- Closes a small gearbox from above and carries its motor; assembled by hand, 100,000 a year.
- Datum: crankshaft axis; gearbox middle z = 0; joint with the case at z = 2, where a lip 1.2 high stands up inside the wall.
- Crankshaft journal 7.85, shoulder at z = 7.25.
- Three fixed steel pins, 2 across, at (18.7, 3.3), (21.2, -10.9), (33, -19.2). Their gears end at z = 0.9, 3.9, 6.9; the pins reach z = 4.65, 7.65, 8, give or take the 0.5 that ISO 2338 allows on their length of 14.
- Case bosses for 2.2 x 8 screws, tops at z = 5.4, at (33, 12), (20.5, -29), (-10, -17).
- Motor: 24.4 across, 12.3 long, shaft down at (37.95, -5.65), face at z = 9. Round its shaft a 6 mm boss; two M2 holes 17 apart; rear cap 23.4 across. Stall torque 3 mN m.
- Microswitch on top: two 2.35 holes 9.5 apart, centred at (3.8, -25), turned 23.5°; 6.4 thick, held by a washer-head screw 2 x 6. A cam on the crankshaft, 20.4 long and from z = 10.2 up, presses its lever.

The motor should click in without screws. Three ABS fingers, about 5.5 mm wide, hook over its rear cap by 0.5 mm with 0.25 mm of end play. As the can passes, each finger bends 1 mm over 12.5 mm of length. At about 1.55 mm root thickness that strains it 1.5 x 1.55 x 1 / 157 = 1.5 %, fit for one assembly but not for many.

A window through the lid under each barb lets the mould form it without a slide. A ring 3 mm high centres the can, and two 1.3 mm pegs in its M2 holes keep it from turning.

All three pins must find their holes as the lid goes down, and nobody can see them. The holes narrow to 2.04 mm at their far ends, from at most 2.15 mm behind the funnels. They lie in bosses that reach down to 0.15 mm above each gear, with funnels 3 mm wide at the mouth.

The second and third holes go right through the lid, to z = 9. Blind holes with 0.1 mm to spare over pins of 14 mm would end at z = 7.75 and 8.1, but pins 14.5 mm long reach 8.15 and 8.5 and would hold the lid 0.4 mm open. The motor's ring covers 0.27 mm of the third hole's mouth, 0.5 mm above the longest pin. The first pin reaches 5.15 at most, so its hole stays blind and ends at 7.4.

The screw heads lie in wells 2 mm deep. The crankshaft runs in a plain 8 mm bore. Two pegs and a screw boss hold the microswitch; a further peg guards its lever.

The part in CadQuery (millimetres):

```python
"""Gearbox lid."""

from math import cos, radians, sin, tan
import cadquery as cq

HALF = 23.5  # the microswitch's turn
DRAFT = 0.5
GAP = 0.1
LIP_T = 1
SMALL_SCREW = (2.2, 8, 4.2, 1.8)
SMALL_CLEAR = 2.5
WASHER_PILOT = 1.6
WASHER_BOSS = 4.4
PIN_L = 14
PIN_OVER = 0.5  # ISO 2338 lets a pin be this much longer
PIN_SLIP = 2.04
HOLE_D = 29
CAM_L = 20.4
CAM_GIVE = 0.2  # the cam that presses the microswitch reaches this much further, to make up for play in the crankshaft
MODULE = 0.6
MESH_EASE = 0.05
PINION_Z, WHEEL_Z, OUTPUT_Z = 12, 36, 51  # 115 to 1 in four stages
WHEEL_T, LEVEL, PINION_L, FIRST_LEVEL, GEAR_PLAY = 2.5, 3, 4.4, 6.9, 0.15
PIN_BOSS = 4.4
PIN_DEEP = 3.2
PIN_FUNNEL = 0.5
HEADINGS = (10, -80, -35, 70)  # from each axis to the next, crankshaft first
JOURNAL_D = 8
BOX_H, BOX_FLOOR, BOX_WALL, BOX_SPLIT, BOX_LIP = 9, 1.6, 2.2, 2, 1.2  # BOX_H: half the height
BOX_CORNERS = [(-18.5, 18.5, 17.5), (52.5, 18.5, 8), (52.5, -35.5, 6), (-11, -35.5, 6), (-18.5, -18, 15)]  # x, y, radius
LID_SCREWS, LID_WELL = [(33, 12), (20.5, -29), (-10, -17)], 2
BOX_IN = BOX_H - BOX_FLOOR
MOTOR_D = 24.4
MOTOR_L = 12.3
MOTOR_BOSS = 6
MOTOR_HOLE_X = 8.5
MOTOR_TURN = 140
CLIP_TURN, CLIP_W, CLIP_T, BARB, BARB_H, CRADLE_H = HEADINGS[-1], 6, 1.4, 1.1, 2.6, 3
MOTOR_PLAY, MOTOR_PEG = 0.25, 1.3
HOOK = BOX_H + MOTOR_L + MOTOR_PLAY
SWITCH_T = 6.4
SWITCH_BELOW = 2.9
SWITCH_PITCH = 9.5
HINGE = (-8.6, 7.6)
LEVER_LIFT = 12.5
LEGS_X = (-8, 0.8, 8)
TRIPS, BOTTOMS = 14.8, 14  # heights of the roller's top
CAM_FROM_SWITCH = (6.5, (TRIPS + BOTTOMS) / 2 + CAM_L / 2 - CAM_GIVE)
SWITCH_PEG, PEG_H = 2.25, 4  # two pegs place it; their diameter at the tip
CLAMP_AT = (sum(LEGS_X[:2]) / 2, -SWITCH_BELOW - WASHER_BOSS / 2 - 0.2)  # a screw's washer holds it down
STOP_PEG_AT = (9, 1.9)  # along and off the lever: guards it, and stands clear of it at rest


def pos(x, y, z=0):
    return cq.Location(cq.Vector(x, y, z))


def turn(angle):
    return cq.Location(cq.Vector(0, 0, 0), cq.Vector(0, 0, 1), angle)


SWITCH = pos(-CAM_FROM_SWITCH[0], -CAM_FROM_SWITCH[1], BOX_H)


def polar(r, angle):
    return cq.Vector(r * cos(radians(angle)), r * sin(radians(angle)), 0)


def lean(height):
    """What the draft takes from a side over that height."""
    return abs(height) * tan(radians(DRAFT))


def rod(d, z0, z1):
    return cq.Solid.makeCylinder(d / 2, z1 - z0, cq.Vector(0, 0, z0))


def cone(r0, r1, z0, z1):
    """A cone of radius r0 at z0 and r1 at z1."""
    return cq.Solid.makeCone(r0, r1, abs(z1 - z0), cq.Vector(0, 0, z0), cq.Vector(0, 0, 1 if z1 > z0 else -1))


def peg(d, root, tip):
    """A drafted boss or core pin, d across at its tip."""
    return cone(d / 2 + lean(tip - root), d / 2, root, tip)


def lead_in(d, z, inward, size=0.3):
    """Chamfers the mouth of a hole that runs from z toward inward (1 or -1)."""
    return cone(d / 2 + size, d / 2 - size, z, z + inward * 2 * size)


def block(length, width, root, tip):
    """A drafted rib or core, length x width at its tip."""
    return (
        cq.Workplane("XY", origin=(0, 0, root))
        .rect(length + 2 * lean(tip - root), width + 2 * lean(tip - root))
        .extrude(tip - root, taper=DRAFT)
    )


CENTRES = [MODULE * (PINION_Z + z) / 2 + MESH_EASE for z in (OUTPUT_Z, WHEEL_Z, WHEEL_Z, WHEEL_Z)]
*GEAR_AXES, MOTOR_AXIS = [sum(map(polar, CENTRES[:k], HEADINGS[:k]), cq.Vector(0, 0, 0)) for k in (1, 2, 3, 4)]
GEAR_TOPS = [FIRST_LEVEL - k * LEVEL for k in (2, 1, 0)]
PIN_SEATS = [top - WHEEL_T - PINION_L - GEAR_PLAY for top in GEAR_TOPS]
PIN_FEET = [min(seat - PIN_DEEP, BOX_H - 1 - PIN_L) for seat in PIN_SEATS]
CLIPS = [cq.Location(MOTOR_AXIS) * turn(CLIP_TURN + k * 120) for k in range(3)]


def box_outline():
    corners = [corner[:2] for corner in BOX_CORNERS[::-1]]
    outline = cq.Sketch().polygon(corners + corners[:1])
    for x, y, r in BOX_CORNERS:
        outline = outline.reset().vertices(cq.selectors.NearestToPointSelector((x, y, 0))).fillet(r)
    return outline.reset().wires().val()


def box_prism(inset, root, tip):
    """The box's outline, inset and drawn from z = root up to z = tip, narrowing as it goes."""
    outline = cq.Workplane("XY").add(box_outline()).toPending()
    if inset:
        outline = outline.offset2D(-inset)
    return outline.extrude(tip - root, taper=DRAFT).translate((0, 0, root))


def switch_seat(body, seat):
    """From the face that a microswitch lies on: a peg for each of its holes, one that guards its lever, and a boss for its screw."""
    stop = pos(*HINGE) * turn(LEVER_LIFT) * pos(*STOP_PEG_AT)
    for spot in (pos(-SWITCH_PITCH / 2, 0), pos(SWITCH_PITCH / 2, 0), stop):
        body = body.union(peg(SWITCH_PEG, 0, PEG_H - 0.3).moved(seat * spot))
        body = body.union(cone(SWITCH_PEG / 2, SWITCH_PEG / 2 - 0.3, PEG_H - 0.3, PEG_H).moved(seat * spot))
    clamp = seat * pos(*CLAMP_AT)
    return (
        body.union(peg(WASHER_BOSS, 0, SWITCH_T).moved(clamp))
        .cut(peg(WASHER_PILOT - 0.1, SWITCH_T, -0.4).moved(clamp))
        .cut(lead_in(WASHER_PILOT, SWITCH_T, -1, 0.2).moved(clamp))
    )


def clip_window():
    """The room under a finger's barb, which opens through the lid."""
    return block(2 * BARB, CLIP_W + 0.4, BOX_IN - 0.5, HOOK).translate((MOTOR_D / 2 + GAP - BARB, 0, 0))


inner = MOTOR_D / 2 + GAP
lid = (
    box_prism(0, BOX_SPLIT, BOX_H)
    .cut(box_prism(BOX_WALL, BOX_SPLIT, BOX_IN))
    .cut(box_prism(BOX_WALL - LIP_T - GAP, BOX_SPLIT, BOX_SPLIT + BOX_LIP + 2 * GAP))
)

for at, top, foot in zip(GEAR_AXES, GEAR_TOPS, PIN_FEET):
    end = BOX_H if foot + PIN_L + PIN_OVER > BOX_IN else BOX_IN  # right through where a long pin would meet the floor
    mouth = top + GEAR_PLAY
    lid = (
        lid.union(peg(PIN_BOSS, BOX_IN + 0.2, mouth).translate(at))
        .cut(peg(PIN_SLIP, top, end).translate(at))
        .cut(cone(PIN_SLIP / 2 + PIN_FUNNEL, PIN_SLIP / 2, mouth, mouth + 0.6 * PIN_FUNNEL).translate(at))
    )

for x, y in LID_SCREWS:
    at = cq.Vector(x, y, 0)
    lid = (
        lid.union(rod(SMALL_SCREW[2] + 2.6, BOX_IN - LID_WELL, BOX_IN).translate(at))
        .cut(rod(SMALL_SCREW[2] + 0.4, BOX_H - LID_WELL, BOX_H).translate(at))
        .cut(rod(SMALL_CLEAR, BOX_SPLIT, BOX_H).translate(at))
    )

lid = (
    lid.union(rod(JOURNAL_D + 3, BOX_H, BOX_H + 1))
    .cut(rod(JOURNAL_D, BOX_IN, BOX_H + 1))
    .cut(lead_in(JOURNAL_D, BOX_IN, 1, 0.2))
)
lid = switch_seat(lid, turn(HALF) * SWITCH)

# the motor's cradle, open at the fingers
cradle = (
    cq.Workplane("XY", origin=(MOTOR_AXIS.x, MOTOR_AXIS.y, BOX_H))
    .circle(inner + CLIP_T)
    .circle(inner)
    .extrude(CRADLE_H)
)
opening = cq.Workplane("XY", origin=(inner, 0, BOX_H)).box(CLIP_W, CLIP_W + 3, CRADLE_H, centered=(True, True, False))
for clip in CLIPS:
    cradle = cradle.cut(opening.val().moved(clip))
lid = lid.union(cradle)

lid = lid.cut(rod(MOTOR_BOSS + GAP, BOX_IN, BOX_H).translate(MOTOR_AXIS))
for side in (-1, 1):
    lid = lid.union(rod(MOTOR_PEG, BOX_H, BOX_H + 2).translate(MOTOR_AXIS + polar(side * MOTOR_HOLE_X, MOTOR_TURN)))

finger = (
    cq.Workplane("XZ")
    .polyline([
        (inner, BOX_H), (inner + CLIP_T + 2 * lean(MOTOR_L + BARB_H), BOX_H), (inner + CLIP_T, HOOK + BARB_H), (inner + 0.3, HOOK + BARB_H),
        (inner - BARB, HOOK + 0.5), (inner - BARB, HOOK), (inner, HOOK),
    ])
    .close()
    .extrude(CLIP_W / 2, both=True)
    .intersect(block(HOLE_D, CLIP_W - 3 * lean(HOOK), BOX_H, HOOK + BARB_H))
)
for clip in CLIPS:
    lid = lid.union(finger.val().moved(clip)).cut(clip_window().val().moved(clip))

result = lid
```
